A long thin shaft takes the twist drive of a robot's wrist from a motor at the elbow to the wrist's own spindle. All x in mm from the elbow axis.

- Motor coupling: female involute spline 15 x 0.6 x 23, x 155 to 175. The motor's shaft ends at 154.
- Needle bearings for a 15 mm shaft, 16 long, begin at x 180 and x 859. They run directly on this part, and so does a seal at x 196 to 199.
- They sit in a tube of 17 bore, which turns at another speed.
- Front: a splined sleeve of the same spline, from x 931, fixed here by a 3 mm cross pin at x 942.5. The spindle begins at x 951.
- The forearm grows as it warms; no thrust may reach the motor.
- Torque 21 N m at peak; speed 3,000 rpm.
- Yearly number: 150.

The needle bearings fix the diameter at 15 mm, and a bar of 42CrMo4 is turned to it. The tracks under needles and seal are induction-hardened, because the rollers have no inner rings.

The shaft is 796 mm long, from x 154.5 to 950.5. That leaves 0.5 mm to the motor's shaft and 0.5 mm to the spindle. It floats in the coupling's spline, so warmth moves it without pushing on the motor.

Both ends carry the same hobbed spline of 23 teeth. Behind each lies a 10 mm neck, cut to 12.1 mm so that the hob runs out freely. These necks are the weakest sections: 21 N m gives 60 MPa there.

Speed is the tighter limit. With the bearings 679 mm apart, a 15 mm bar whirls at about 3,900 rpm, against 3,000 rpm in use.

The 3 mm hole for the sleeve's pin goes right through the front spline. The pin only keeps the sleeve in place, and the teeth carry the torque.

CAD program (build123d, mm):

```python
"""Inner shaft. It is drawn along z, and z here is the distance x from the elbow axis."""

import math
from typing import NamedTuple
from build123d import *

FOREARM_LENGTH = 1230
BACKLASH = 0.08
SPLINE, SPLINE_PLAY, HOB_RUN = 0.6, 0.02, 10  # the wrist shafts' involute splines: module, play, and the neck that the hob runs out in
PITCH = {3: 0.5, 4: 0.7, 5: 0.8, 6: 1, 8: 1.25, 10: 1.5, 12: 1.75, 16: 2, 20: 2.5, 40: 1.5}
X, Y, Z = Vector(1, 0, 0), Vector(0, 1, 0), Vector(0, 0, 1)
CUT = Mode.SUBTRACT


def facing(at, out, turn=0):
    """The place at a point whose z looks along out."""
    return Plane(at, Y if abs(out.X) > 0.999 else X - out * out.X, out).location * Rot(0, 0, turn)


def level(z):
    return Plane.XY.offset(z)


def polar(r, angle, z=0):
    return Vector(r * math.cos(math.radians(angle)), r * math.sin(math.radians(angle)), z)


def outline(*corners):
    """A face through corners (x, y) or (x, y, radius)."""
    spots, edges, ends = [Vector(c[0], c[1]) for c in corners], [], []
    for k, corner in enumerate(corners):
        here = spots[k]
        if len(corner) < 3:
            ends.append((here, here))
            continue
        back, on = (spots[k - 1] - here).normalized(), (spots[(k + 1) % len(spots)] - here).normalized()
        reach = corner[2] / math.tan(math.radians(back.get_angle(on)) / 2)
        ends.append((here + back * reach, here + on * reach))
        edges.append(Edge.make_tangent_arc(ends[-1][0], -back, ends[-1][1]))
    edges += [Edge.make_line(ends[k - 1][1], ends[k][0]) for k in range(len(ends)) if (ends[k - 1][1] - ends[k][0]).length > 1e-6]
    face = Face(Wire(edges))
    return face if face.normal_at().Z > 0 else -face


def oblong(x0, x1, y0, y1, radius=0):
    return outline(*[(x, y, radius) if radius else (x, y) for x, y in ((x0, y0), (x1, y0), (x1, y1), (x0, y1))])


def spun(profile, at=(0, 0, 0), along=Z):
    """A profile of (radius, height) revolved about an axis."""
    return facing(at, along) * Solid.revolve(Plane.XZ * outline(*profile), 360, Axis.Z)


def broken(*corners):
    """A turning profile of (radius, z); a third number chamfers that corner."""
    spots, profile = [Vector(c[0], c[1]) for c in corners], []
    for k, corner in enumerate(corners):
        near = (spots[k - 1], spots[(k + 1) % len(spots)])
        profile += [tuple(spots[k] + (n - spots[k]).normalized() * corner[2])[:2] for n in near] if len(corner) > 2 else [corner]
    return profile


class Hole(NamedTuple):
    """Drilled, tapped or reamed, from a mouth that looks along out."""

    at: Vector
    out: Vector
    d: float
    depth: float
    kind: str = "drilled"
    blind: bool = False
    fine: float = 0

    def pitch(self):
        return self.fine or PITCH[self.d]

    def drill(self):
        """The drill's diameter, and how deep that goes."""
        if self.kind == "tapped":
            return round(self.d - self.pitch(), 2), self.depth + 3 * self.pitch() * self.blind
        return (self.d - 0.2, self.depth + 0.5 * self.blind) if self.kind == "reamed" else (self.d, self.depth)

    def solid(self):
        d, depth = self.drill()
        end = [(d / 2, self.depth), (d / 2, depth)] if depth > self.depth else []
        profile = [(0, -1), (self.d / 2, -1), (self.d / 2, self.depth), *end, (0, depth + 0.3 * d * self.blind)]
        return spun(profile, self.at, -self.out)


class Seat(NamedTuple):
    """A milled or bored recess with a lead-in; cored is the hole that is there before."""

    at: Vector
    out: Vector
    d: float
    depth: float
    lead: float = 0
    cored: float = 0

    def solid(self):
        r = self.d / 2
        mouth = [(r + self.lead, 0), (r, self.lead)] if self.lead else [(r, 0)]
        return spun([(0, 0), *mouth, (r, self.depth), (0, self.depth)], self.at, -self.out)


class Flat(NamedTuple):
    """A face milled down from the stock that stands over it."""

    face: Face
    out: Vector
    stock: float = 4

    def solid(self):
        return Solid.extrude(self.face, self.out * self.stock)


def machine(cuts):
    for kind in (Flat, Seat, Hole):
        if tools := [cut.solid() for cut in cuts if isinstance(cut, kind)]:
            add(tools, mode=CUT)


def flank(module, teeth, backlash=BACKLASH):
    """Radius and half angle of an involute tooth, from where the involute starts to the tip."""
    pitch, pressure = module * teeth / 2, math.radians(20)
    base = pitch * math.cos(pressure)
    rolls = [math.sqrt((r / base) ** 2 - 1) for r in (max(base * 1.0005, pitch - 1.25 * module), pitch + module)]
    half = (math.pi * module / 2 - backlash) / (2 * pitch) + math.tan(pressure) - pressure
    steps = [rolls[0] + (rolls[1] - rolls[0]) * k / 4 for k in range(5)]
    return [(base * math.hypot(1, t), math.degrees(half - t + math.atan(t))) for t in steps]


def toothed(module, teeth, backlash=BACKLASH):
    """A spur gear's outline, with a tooth on +x."""
    curve, root, step, edges = flank(module, teeth, backlash), module * (teeth / 2 - 1.25), 360 / teeth, []
    foot = curve[0][1]
    for k in range(teeth):
        rise, fall = ([polar(r, k * step + hand * a) for r, a in curve] for hand in (-1, 1))
        edges += [Edge.make_spline(rise), Edge.make_line(rise[-1], fall[-1]), Edge.make_spline(fall[::-1])]
        if curve[0][0] > root + 1e-6:
            edges += [Edge.make_line(polar(root, k * step - foot), rise[0]), Edge.make_line(fall[0], polar(root, k * step + foot))]
        edges.append(Edge.make_line(polar(root, k * step + foot), polar(root, (k + 1) * step - foot)))
    return Face(Wire(edges))


class Splined(NamedTuple):
    """An involute spline that fits within a shaft's diameter, with a tooth on +x."""

    d: float

    def teeth(self):
        return round(self.d / SPLINE) - 2

    def tip(self):
        return self.d / 2 - 0.05

    def bore(self):
        """The radius of a hub before it is broached."""
        return self.d / 2 - 0.95

    def neck(self, z, toward=1):
        return self.d / 2 - 1.45, self.d / 2 + 1, *sorted((z, z + toward * HOB_RUN))

    def broach(self):
        curve, step = flank(SPLINE, self.teeth(), 0), 360 / self.teeth()
        return [tuple(polar(r, k * step + hand * a))[:2] for k in range(self.teeth()) for hand in (-1, 1) for r, a in curve[::-hand]]

    def hobbed(self, z0, z1):
        hobbed(SPLINE, self.teeth(), z0 - 1, z1 + 1, SPLINE_PLAY)

    def broached(self, z0, z1):
        extrude(level(z0) * outline(*self.broach()), z1 - z0, mode=CUT)


INNER_TAIL = 154.5
MIDDLE_TAIL = 176
MIDDLE_SPLINE = (301, 319)
INNER_SPLINE = (279.5, 299)
SMALL_SPLINE = Splined(15)


def turned(profile, grooves=()):
    revolve(Plane.XZ * outline(*profile), Axis.Z)
    for floor, mouth, z0, z1 in grooves:
        revolve(Plane.XZ * oblong(min(floor, mouth), max(floor, mouth), z0, z1), Axis.Z, mode=CUT)


def hobbed(module, teeth, z0, z1, backlash=BACKLASH):
    extrude(level(z0) * Face(Wire.make_circle(module * (teeth / 2 + 2)), [toothed(module, teeth, backlash).outer_wire()]), z1 - z0, dir=Z, mode=CUT)


def from_elbow(ends):
    return tuple(FOREARM_LENGTH - end for end in ends[::-1])


MIDDLE_TEETH = from_elbow(MIDDLE_SPLINE)
MIDDLE_END = MIDDLE_TEETH[1]
MIDDLE_NEEDLES = (MIDDLE_TAIL + 4, MIDDLE_END - 70)  # they carry the inner shaft, so that it would whirl only at 3900 rpm
INNER_TEETH = [(INNER_TAIL, MIDDLE_NEEDLES[0] - HOB_RUN), from_elbow(INNER_SPLINE)]
INNER_END = INNER_TEETH[1][1]


def splined_end(end, start):
    """A shaft of 15 from its end, over the spline, into the neck behind it."""
    return [(0, end), (SMALL_SPLINE.tip(), end, 1.2), (SMALL_SPLINE.tip(), start), (SMALL_SPLINE.d / 2, start + math.copysign(HOB_RUN, start - end))]


INNER_SHAFT = broken(*splined_end(*INNER_TEETH[0]), *splined_end(*INNER_TEETH[1][::-1])[::-1])
SLEEVE_PIN = Z * (INNER_END - 8)
INNER_GROOVES, INNER_CUTS = [SMALL_SPLINE.neck(INNER_TEETH[0][1]), SMALL_SPLINE.neck(INNER_TEETH[1][0], -1)], [Hole(SLEEVE_PIN + X * 7.5, X, 3, 16, "reamed")]
profile = INNER_SHAFT
grooves = INNER_GROOVES
cuts = INNER_CUTS
spline = SMALL_SPLINE
lengths = INNER_TEETH

with BuildPart() as piece:
    turned(profile, grooves)
    for ends in lengths:
        spline.hobbed(*ends)
    machine(cuts)

result = piece.part
```
